- Visible top of a 56 g toy quadcopter, styled as a swept-wing jet; covers board and leads. 200,000 a year, indoor use.
- Datum: floor under the craft's middle, nose toward -x, z up. Stay below z = 60 mm.
- Four light rings centred at x ±36.5, y ±37.5. Their shoulders pass radius 30.5 at z 32 and radius 28 at z 37.1; lap over them, but leave radius 25.2 open for air.
- Each front ring has three lugs, 2.6 x 3.8, up to z 38.2, at radius 29, pointing 0, 11.5 and 23° inward from straight aft.
- The frame closes the underside near z 33. Its 1.4 x 5 tapping screws come from below through seats at (0, ±31, 33), (30, 0, 36) and (-29.5, 0, 39), each with a 3.2 mm recess.
- Light plugs at (±17.3, ±2.9) reach z 36.5, their leads about 39.
- Hold a 6 mm foam cube on the barometer at (-2.4, -22, 31.3).
- Landings: 360 m/s².

Nose, canopy, spine, wings and tail are one injection moulding in PP, which is light and survives knocks. The skin is 0.7 mm. The sides lean inward as they rise, so the mould parts along the rim and needs no slides.

Round each rotor the edge is cut at radius 28.8, so it laps 1.7 mm over the ring and helps to hold it down. A 35° bevel opens the wing above it. Pockets in the leading edges clear the lugs by 0.2 to 0.4 mm.

Four 3 mm bosses reach down to the screw seats, with 1.1 mm pilot holes for the 1.4 mm screws. A landing at 360 m/s² presses a shell of about 4 g onto its seats with only 1.4 N, which four such bosses carry easily.

Under the left wing, four cheeks 5.2 mm apart pinch the foam cube, and a cross between them presses it down by 1 mm. It needs no adhesive that could block the air. The canopy tops out at z = 52.3.

CAD program (CadQuery, mm):

```python
"""Upper shell."""

import math
import cadquery as cq

ROTOR_X, ROTOR_Y = 36.5, 37.5
ROTORS = {"front left": (-1, -1, 45), "front right": (-1, 1, -45), "rear right": (1, 1, -135), "rear left": (1, -1, 135)}
DRAFT, LEAST_DRAFT = 1, 0.6
WALL = 0.7  # of the PP mouldings, as thin as they fill
RING_R, DUCT_R = 30.5, 25.2
LIP_Z = 32
SEAM_Z = 33.4
SHOULDER, CROWN = (28, 37.1), (25.45, 36)  # where the cover's arcs meet, as radius and height
LUG_ANGLES, LUG_R, LUG_SIZE, LUG_TOP = (22, 33.5, 45), 29, (2.6, 3.8), 38.2
PAN_Z = 28.5
SCREW_L = 5
PILOT_D = 1.1
BOSS_D = 3
WEB = 0.9
SKIN_Z, RIM_Z, NOSE_RIM = 30, 33, [(-63, 31), (-44, 33)]  # its bodies are drawn from SKIN_Z up, and trimmed at the rim
SHELL_SCREWS = [(0, -31, RIM_Z, 37.7), (0, 31, RIM_Z, 37.7), (30, 0, 36, 41.6), (-29.5, 0, 39, 48.5)]  # x, y, foot of the boss, end of its hole
WELL_R, WELL_Z, WELL_SLOPE = 28.8, 37, 35  # the edge that lies on each ring, and its bevel
WING_PLAN = [(-37.2, 12), (-10, 40.3), (3, 55.3), (14, 59.4), (9.8, 45.9), (20, 40), (42, 12)]
WING_TOP = [(0, 41), (30, 38.5), (61, 36.8)]
SPINE_PLAN, SPINE_RIDGE = [(-37.7, 7.7), (-22, 8.7), (18.5, 8.7), (26, 0)], [(-38, 44.5), (26, 43.9)]
TAIL_PLAN, TAIL_RIDGE = [(12, 8.3), (43.6, 7.6), (50.8, 0)], [(26, 42.9), (51, 42.4)]
ROOF_PITCH, SIDE_LEAN = 21, 2
BLISTER_AT, BLISTER, BLISTER_TOP = (-14.5, 7), (6, 1.7), 43  # one each side of the fairing
FUSELAGE = [  # x, half width at the crease, height of the crease, height of the ridge
    (-62.3, 1.2, 31.8, 32.8), (-60.5, 2.3, 33.6, 36.2), (-57, 3.3, 36.9, 40.6), (-52, 4.1, 40.8, 44.3), (-46, 4.7, 44, 47),
    (-38, 5, 46.3, 48.4), (-30, 5, 46.4, 48.6), (-22, 4.7, 44.6, 47.5), (-15, 3.7, 43.6, 47), (-11, 2.4, 43.6, 46.2), (-8.5, 0.9, 43.4, 44.8)]
CANOPY = [(-53.2, 0.8, 41.8, 42.8), (-51, 2.3, 42.4, 46), (-47, 3.3, 44.2, 49.2), (-42, 3.8, 45.6, 51.5),
          (-36, 3.9, 46.2, 52.3), (-31, 3.4, 46.4, 51.7), (-28, 2.4, 46.4, 50.1), (-26.4, 1, 46.4, 48)]
BOARD_Z, BOARD_T = 30.5, 0.8
BOARD_TOP = BOARD_Z + BOARD_T
BAROMETER_AT = (-2.4, -22)
BAROMETER_PAD, BAROMETER_SQUEEZE, BAROMETER_PINCH = (6, 6, 6), 1, 0.8


def tan(degrees):
    return math.tan(math.radians(degrees))


def rotor_place(rotor):
    sx, sy, to_body = ROTORS[rotor]
    return cq.Location((sx * ROTOR_X, sy * ROTOR_Y, 0), (0, 0, 1), to_body)


def rotor_places():
    return [rotor_place(rotor) for rotor in ROTORS]


def plan(half, z, inset=0.0):
    """An outline that is symmetric about the x axis, from its +y half."""
    points = [(x, -y) for x, y in half if y] + half[::-1]
    outline = cq.Workplane("XY", origin=(0, 0, z)).polyline(points).close()
    return outline.offset2D(-inset, "intersection") if inset else outline


def turned(points):
    """A solid of revolution about z, from radii and heights."""
    return cq.Workplane("XZ").polyline(points).close().revolve(360, (0, 0, 0), (0, 1, 0))


def post(diameter, root, tip, draft=DRAFT):
    """A round boss or core pin that measures `diameter` at its tip and widens toward its root."""
    return turned([(0, root), (diameter / 2 + abs(tip - root) * tan(draft), root), (diameter / 2, tip), (0, tip)])


def pilot_hole(mouth, end):
    """A tapping screw's drafted hole, with its lead-in; it measures PILOT_D halfway along the thread."""
    way, r = math.copysign(0.25, end - mouth), PILOT_D / 2 + (SCREW_L - WEB) / 2 * tan(LEAST_DRAFT)
    return turned([(0, mouth), (r + 0.2, mouth), (r, mouth + way), (r - abs(end - mouth) * tan(LEAST_DRAFT), end), (0, end)])


def rib(length, thickness, root, tip):
    """A drafted rib along x."""
    wide = thickness / 2 + abs(tip - root) * tan(LEAST_DRAFT)
    return (
        cq.Workplane("YZ")
        .polyline([(-wide, root), (wide, root), (thickness / 2, tip), (-thickness / 2, tip)])
        .close()
        .extrude(length / 2, both=True)
    )


def ring_outline(grow):
    """Section through the outside of a ring cover, run on down past its seams."""
    shoulder_at, crown_at = (SHOULDER[0], 0, SHOULDER[1]), (CROWN[0], 0, CROWN[1])
    shoulder = cq.Edge.makeTangentArc(cq.Vector(RING_R, 0, LIP_Z), cq.Vector(-0.03, 0, 1), cq.Vector(shoulder_at))
    crown = cq.Edge.makeTangentArc(cq.Vector(shoulder_at), shoulder.tangentAt(1), cq.Vector(crown_at))
    rest = cq.Wire.makePolygon([
        cq.Vector(crown_at), cq.Vector(DUCT_R, 0, SEAM_Z), cq.Vector(DUCT_R, 0, PAN_Z - 1),
        cq.Vector(RING_R, 0, PAN_Z - 1), cq.Vector(RING_R, 0, LIP_Z)])
    outline = cq.Wire.assembleEdges([shoulder, crown, *rest.Edges()])
    return cq.Workplane("XZ").add(outline).toPending().offset2D(grow, "intersection")


def lugs(side, grow, foot):
    """The three lugs of a front ring that stand in the wing's leading edge."""
    height = LUG_TOP + 3 - foot

    def section(grow):
        return cq.Sketch().rect(LUG_SIZE[0] + 2 * grow, LUG_SIZE[1] + 2 * grow).vertices().fillet(0.9 + grow)

    lug = (
        cq.Workplane("XY", origin=(LUG_R, 0, foot))
        .placeSketch(section(grow), section(grow + height * tan(DRAFT)).moved(cq.Location(cq.Vector(0, 0, height))))
        .loft()
    )
    return cq.Compound.makeCompound([lug.rotate((0, 0, 0), (0, 0, 1), side * angle).val() for angle in LUG_ANGLES])


def arch(x, half, eave, ridge, base, lean, fullness):
    """A section across the fuselage: two leaning sides and a crown."""
    foot, handle = half + (eave - base) * tan(lean), eave + (ridge - eave) * 4 / 3
    return (
        cq.Workplane("YZ", origin=(x, 0, 0))
        .moveTo(-half, eave)
        .lineTo(-foot, base)
        .lineTo(foot, base)
        .lineTo(half, eave)
        .bezier([(fullness * half, handle), (-fullness * half, handle), (-half, eave)], includeCurrent=True)
        .close()
        .val()
    )


def hull(rows, wall, lean, fullness):
    """A smooth body through the rows; with a wall, the room inside it."""
    if wall:
        steep = [math.hypot(1, (c[3] - a[3]) / (c[0] - a[0])) for a, c in zip(rows, rows[2:])]
        rows = [(x, half - wall * (k + 3) / 4, eave - wall * (k - 0.6), ridge - wall * k) for (x, half, eave, ridge), k in zip(rows[1:], steep)]
    return cq.Workplane(obj=cq.Solid.makeLoft([arch(*row, SKIN_Z - wall, lean, fullness) for row in rows]))


def roofed(half_plan, ridge, wall):
    """A drafted block under a shallow gable."""
    (x0, z0), (x1, z1) = ridge
    fall = (z1 - z0) / (x1 - x0)
    z, drop = z0 + (-60 - x0) * fall - wall / math.cos(math.radians(ROOF_PITCH)), 12 * tan(ROOF_PITCH)
    gable = cq.Wire.makePolygon(
        [cq.Vector(-60, *p) for p in [(-12, 20), (12, 20), (12, z - drop), (0, z), (-12, z - drop)]], close=True)
    roof = cq.Solid.extrudeLinear(gable, [], cq.Vector(120, 0, 120 * fall))
    return plan(half_plan, SKIN_Z - wall, wall).extrude(17, taper=SIDE_LEAN).intersect(cq.Workplane(obj=roof))


def wings(wall):
    crest, middle, tip = [(y, z - wall) for y, z in WING_TOP]
    edge, reach = WELL_Z - wall / math.cos(math.radians(WELL_SLOPE)), 7
    well = turned([(0, 20), (WELL_R - wall, 20), (WELL_R - wall, edge - wall * tan(WELL_SLOPE)), (WELL_R + reach, edge + reach * tan(WELL_SLOPE)), (0, 45)])
    under_top = (
        cq.Workplane("YZ")
        .moveTo(-tip[0], 20)
        .lineTo(-tip[0], tip[1])
        .threePointArc((-middle[0], middle[1]), crest)
        .threePointArc(middle, tip)
        .lineTo(tip[0], 20)
        .close()
        .extrude(60, both=True)
    )
    body = plan(WING_PLAN, SKIN_Z - wall, wall).extrude(13, taper=DRAFT).intersect(under_top)
    for place in rotor_places():
        body = body.cut(cq.Workplane(obj=well.val().moved(place)))
    return body


def blister():
    return (
        cq.Workplane("XY", origin=(0, 0, BLISTER_TOP - 2.5))
        .slot2D(*BLISTER)
        .extrude(2.5, taper=SIDE_LEAN)
        .faces(">Z")
        .edges()
        .fillet(0.6)
    )


def pad_clip():
    """Four cheeks under the wing pinch the barometer's pad, and the cross between them presses it down."""
    cheek, root = (BAROMETER_PAD[0] - BAROMETER_PINCH + WALL) / 2, WING_TOP[0][1]
    bar = rib(2 * cheek, WALL, root, BOARD_TOP + BAROMETER_PAD[2] - BAROMETER_SQUEEZE)
    clip = bar.union(bar.rotate((0, 0, 0), (0, 0, 1), 90))
    side = rib(2, WALL, root, RIM_Z + 1.5).rotate((0, 0, 0), (0, 0, 1), 90).translate((cheek, 0, 0))
    for angle in (0, 90, 180, 270):
        clip = clip.union(side.rotate((0, 0, 0), (0, 0, 1), angle))
    return clip


def shell_body(wall=0.0):
    """The upper shell's skin as one solid; with a wall, the room inside it."""
    body = (
        wings(wall)
        .union(roofed(SPINE_PLAN, SPINE_RIDGE, wall))
        .union(roofed(TAIL_PLAN, TAIL_RIDGE, wall))
        .union(hull(FUSELAGE, wall, 5, 0.5))
        .union(hull(CANOPY, wall, DRAFT, 0.9))
    )
    if not wall:
        for y in (BLISTER_AT[1], -BLISTER_AT[1]):
            body = body.union(blister().translate((BLISTER_AT[0], y, 0)))
        for rotor, side in (("front left", -1), ("front right", 1)):
            body = body.cut(cq.Workplane(obj=lugs(side, 0.15, SKIN_Z).moved(rotor_place(rotor))))
    return body


def under_rim():
    """All that lies below the upper shell's rim."""
    edge = [(-100, NOSE_RIM[0][1]), *NOSE_RIM, (100, RIM_Z)]
    return cq.Workplane("XZ").polyline([*edge, (100, 0), (-100, 0)]).close().extrude(100, both=True)


def shell_hollow():
    """The shell's inside: its room and the seats on the four rings, less the screw bosses and the pad's clip."""
    ring = ring_outline(0.1).revolve(360, (0, 0, 0), (0, 1, 0))
    hollow = shell_body(WALL)
    for place in rotor_places():
        hollow = hollow.union(cq.Workplane(obj=ring.val().moved(place)))
    for x, y, seat, end in SHELL_SCREWS:
        hollow = hollow.cut(post(BOSS_D, end + 3, seat, LEAST_DRAFT).translate((x, y, 0)))
        hollow = hollow.union(pilot_hole(seat, end).translate((x, y, 0)))
    return hollow.cut(pad_clip().translate((*BAROMETER_AT, 0)))


def make_upper_shell():
    """Nose, canopy, spine, tail and swept wings in one moulding."""
    return shell_body().cut(under_rim()).cut(shell_hollow())


result = make_upper_shell()
```
